This end plate hangs a servo motor on its machine and carries the drive-end bearing. Datum: mounting face, x = 0, positive into the motor. Angles run anticlockwise from the horizontal, seen from the motor's rear.

- Machine: 180 mm square face, four M12 bolts on a 200 circle at 45°, socket for a spigot 114.3 0/-0.025, 3.2 proud.
- A turning hub stops at x = -3.
- Shaft seal 38 x 62 x 7, ahead of the bearing.
- Bearing 40 x 90 x 23, front face at x = 9; just ahead of it a circlip 40 x 1.75 turns with the shaft.
- Bearing retainer: its flange starts at x = 33; four M4 x 35 screws from the front, on a 99 circle at 45°.
- Motor barrel: end face at x = 19, bore 164 J7, 6 deep; four M10 bolts on a 184 circle at 30°, ending at x = 4.
- Winding: between radii 56 and 77, from x = 22.5.

The bearing brings 2620 N across and 490 N along; torque is 44 N m. Joints are IP67, except at the shaft. 3,000 a year.

The plate is 18 mm thick and takes threads, so I choose A356, gravity die cast. High-pressure casting would trap gas in such sections. It is cast rear side up with 1.5 mm of stock and turned on both sides.

- The M10 bolts find 15 mm of thread, 1.5 diameters, which aluminium needs.
- Between hub and register the web is 7 mm thick, with eight ribs behind it to carry the bearing's load outward.
- The hub ends at x = 32.7, 0.3 short of the retainer, so the retainer always clamps the bearing and never the hub. At about 108 mm across, it passes inside the winding.
- The seal's nose stands at x = -2, 1 mm behind the machine's hub, which turns free.
- The register is 163.98 mm. Its groove, 161.6 across, squeezes a 1.5 mm O-ring by 20%.
- The M4 holes have 8 mm spot faces for sealing washers, because they lead into the motor.

The part in build123d (millimetres):

```python
"""Front flange. Built along Z from the mounting face into the motor: z is the brief's x, and so are the names that end in _X."""

import functools
import math
from build123d import *

FLANGE, FLANGE_R, FLANGE_T = 180, 30, 18
MOUNT_PCD, MOUNT_D = 200, 13.5
SPIGOT_D, SPIGOT_H = 114.29, 3.2
FLANGE_STOCK = 1.5  # machining stock of the gravity casting
NOSE_X, NOSE_D, NOSE_RECESS_X = -2, 72, 1  # boss round the shaft seal; both lie behind the shaft's shoulder, so that a hub pushed home turns free
SEAL_D, SEAL_W, SEAL_STOP_D = 62, 7, 56  # DIN 3760 seat for 38 x 62 x 7
HUB_D, HUB_RELIEF_D, HUB_RELIEF = 108, 77, 2.5
WEB_FRONT_X, WEB_REAR_X, FLANGE_RIBS = 4, 11, 8
RETAINER_PCD = 99
RETAINER_SPOT_X = 4
RETAINER_SPOT_D = 8
LEAD = 0.5  # lead-in chamfer of seats, register and spigot
FRAME_X = 19
FRAME, ARM, BARREL_D = 178, 110.6, 172  # a cross of two arms round a barrel
TIE_PCD = 184
TIE_ANGLE = 30
REGISTER_D, REGISTER_H, REGISTER_PLAY = 164, 5.5, 0.02  # a transition fit, unpainted
GLAND_D = 161.6
GLAND_W = 2
GLAND_AT = 2.7
FRONT_BEARING, FRONT_BEARING_X = (40, 90, 23), 9  # 6308, fixed
FRONT_SHOULDER_X = FRONT_BEARING_X + FRONT_BEARING[2]
RETAINER_LIP = 1
RETAINER_GAP = 0.3  # the retainer stands clear of the hub, so that its lip always clamps the outer ring
SEAT_PLAY = 0.02  # H7 seats of the outer rings
DOWN = (Align.CENTER, Align.CENTER, Align.MAX)


def polar(r, angle):
    return r * math.cos(math.radians(angle)), r * math.sin(math.radians(angle))


def circle_of(pcd, angles):
    return [polar(pcd / 2, a) for a in angles]


def quarters(angle):
    return [angle + 90 * k for k in range(4)]


MOUNT_HOLES = circle_of(MOUNT_PCD, quarters(45))
TIE_HOLES = circle_of(TIE_PCD, quarters(TIE_ANGLE))
RETAINER_HOLES = circle_of(RETAINER_PCD, quarters(45))


def half_section(points, radius=0, rounded=()):
    """A face through (r, z) points, to be revolved about Z; the corners at the places in rounded get the radius."""
    with BuildSketch(Plane.XZ) as section:
        Polygon(*points, align=None)
        if radius:
            fillet([v for v in section.vertices() if any(math.dist((v.X, v.Y), points[k]) < 1e-6 for k in rounded)], radius)
    return section.sketch


def at_height(points, z):
    return Locations(*[(x, y, z) for x, y in points])


def cross_outline(z, arm=ARM, barrel=BARREL_D, radius=1.5):
    """Outline of the motor's barrel without its fins, which the flange's rear face follows."""
    with BuildSketch(Plane.XY.offset(z)) as outline:
        Rectangle(FRAME, arm)
        Rectangle(arm, FRAME)
        Circle(barrel / 2)
        fillet(outline.vertices(), radius)
    return outline.sketch


HUB_END_X = FRONT_SHOULDER_X + RETAINER_LIP - RETAINER_GAP
FRONT_SEAT_R = (FRONT_BEARING[1] + SEAT_PLAY) / 2
SEAL_STOP_X = NOSE_X + SEAL_W
FLANGE_REGISTER = [((REGISTER_D - REGISTER_PLAY) / 2 - LEAD, FRAME_X + REGISTER_H), ((REGISTER_D - REGISTER_PLAY) / 2, FRAME_X + REGISTER_H - LEAD), ((REGISTER_D - REGISTER_PLAY) / 2, FRAME_X)]
FLANGE_BORE = [(FRONT_SEAT_R + LEAD, HUB_END_X), (FRONT_SEAT_R, HUB_END_X - LEAD), (FRONT_SEAT_R, FRONT_BEARING_X), (HUB_RELIEF_D / 2, FRONT_BEARING_X),
               (HUB_RELIEF_D / 2, FRONT_BEARING_X - HUB_RELIEF), (SEAL_STOP_D / 2, FRONT_BEARING_X - HUB_RELIEF), (SEAL_STOP_D / 2, SEAL_STOP_X)]
FLANGE_SPIGOT = [(SPIGOT_D / 2 - LEAD, -SPIGOT_H), (SPIGOT_D / 2, LEAD - SPIGOT_H), (SPIGOT_D / 2, 0)]
FLANGE_SEAL_SEAT = [(SEAL_D / 2 + LEAD, NOSE_X), (SEAL_D / 2, NOSE_X + 2 * LEAD), (SEAL_D / 2, SEAL_STOP_X), (SEAL_STOP_D / 2, SEAL_STOP_X)]


def gland_section(z):
    """The O-ring's groove in a register."""
    return half_section([(GLAND_D / 2, z - GLAND_W / 2), (REGISTER_D / 2 + 1, z - GLAND_W / 2), (REGISTER_D / 2 + 1, z + GLAND_W / 2), (GLAND_D / 2, z + GLAND_W / 2)])


@functools.cache
def flange_casting():
    s, parting = FLANGE_STOCK, FLANGE_T - 1
    spigot, hub, register = SPIGOT_D / 2 + s, HUB_D / 2, REGISTER_D / 2
    with BuildPart() as casting:
        for height, draft in ((-parting - s, 1.5), (FLANGE_T - parting, 35)):
            with BuildSketch(Plane.XY.offset(parting)):
                RectangleRounded(FLANGE, FLANGE, FLANGE_R)
            extrude(amount=height, taper=draft)
        extrude(cross_outline(FLANGE_T, ARM + 2, BARREL_D + 2), amount=FRAME_X + s - FLANGE_T, taper=15)
        # Register ring, bearing hub and spigot
        revolve(half_section([(0, FLANGE_T), (register + s + 0.3, FLANGE_T), (register + s, FRAME_X + REGISTER_H + s), (0, FRAME_X + REGISTER_H + s)]), Axis.Z)
        revolve(half_section([(0, -s), (0, -SPIGOT_H - s), (spigot, -SPIGOT_H - s), (spigot + 0.2, -s)]), Axis.Z)
        revolve(half_section([(0, FLANGE_T), (hub + 2, FLANGE_T), (hub + 2, HUB_END_X + s), (0, HUB_END_X + s)]), Axis.Z)
        revolve(half_section([(hub + 0.6, parting), (register - 3.6, parting), (register - 3, HUB_END_X + s), (hub, HUB_END_X + s)], 1.5, (0, 1)), Axis.Z, mode=Mode.SUBTRACT)
        with BuildPart(mode=Mode.SUBTRACT) as pockets:  # between the ribs
            with BuildSketch(Plane.XY.offset(parting)) as sectors:
                Circle(register - 5.5)
                Circle(hub + 2.5, mode=Mode.SUBTRACT)
                with PolarLocations(0, FLANGE_RIBS):
                    Rectangle(register, 5, align=(Align.MIN, Align.CENTER), mode=Mode.SUBTRACT)
                fillet(sectors.vertices(), 3.5)
            extrude(amount=WEB_REAR_X - parting, taper=5)
            fillet(pockets.edges().group_by(Axis.Z)[0], 2)
        # The recess round the spigot, and the one inside it
        revolve(half_section([(spigot + 0.2, -s), (spigot + 0.7, WEB_FRONT_X), (77, WEB_FRONT_X), (78, -s)], 2, (1, 2)), Axis.Z, mode=Mode.SUBTRACT)
        revolve(half_section([(NOSE_D / 2, NOSE_X - s), (NOSE_D / 2 + 0.5, NOSE_RECESS_X), (53.5, NOSE_RECESS_X), (54, -SPIGOT_H - s), (0, -SPIGOT_H - s), (0, NOSE_X - s)], 1.5, (1, 2)), Axis.Z, mode=Mode.SUBTRACT)
        bore, seal, stop = FRONT_BEARING[1] / 2 - s, SEAL_D / 2 - s, SEAL_STOP_D / 2 - s
        revolve(half_section([(0, -SPIGOT_H - s), (seal, -SPIGOT_H - s), (seal - 0.4, SEAL_STOP_X - s), (stop, SEAL_STOP_X - s), (stop - 0.3, FRONT_BEARING_X - 1), (HUB_RELIEF_D / 2 - s - 1, FRONT_BEARING_X - 1),
                              (HUB_RELIEF_D / 2 - s, FRONT_BEARING_X + s), (bore - 0.9, FRONT_BEARING_X + s), (bore, HUB_END_X + s), (0, HUB_END_X + s)], 1, (2, 5, 7)), Axis.Z, mode=Mode.SUBTRACT)
    return casting.part


far, top = FLANGE, HUB_END_X + 5
with BuildPart() as flange:
    add(flange_casting())
    revolve(half_section([(0, -10), (0, top), (far, top), (far, FRAME_X), *FLANGE_REGISTER[::-1], (70, FRAME_X + REGISTER_H), (70, HUB_END_X), *FLANGE_BORE, *FLANGE_SEAL_SEAT[-2::-1],
                          (NOSE_D / 2 + 2, NOSE_X), (NOSE_D / 2 + 2, -SPIGOT_H), *FLANGE_SPIGOT, (far, 0), (far, -10)]), Axis.Z, mode=Mode.SUBTRACT)
    revolve(gland_section(FRAME_X + GLAND_AT), Axis.Z, mode=Mode.SUBTRACT)
    with Locations(*MOUNT_HOLES):
        Hole(MOUNT_D / 2)
    with Locations(*TIE_HOLES):  # M10
        Hole(5)
    with Locations(*RETAINER_HOLES):
        Hole(2.25)
    with at_height(RETAINER_HOLES, RETAINER_SPOT_X):
        Cylinder(RETAINER_SPOT_D / 2, 10, align=DOWN, mode=Mode.SUBTRACT)

result = flange.part
```
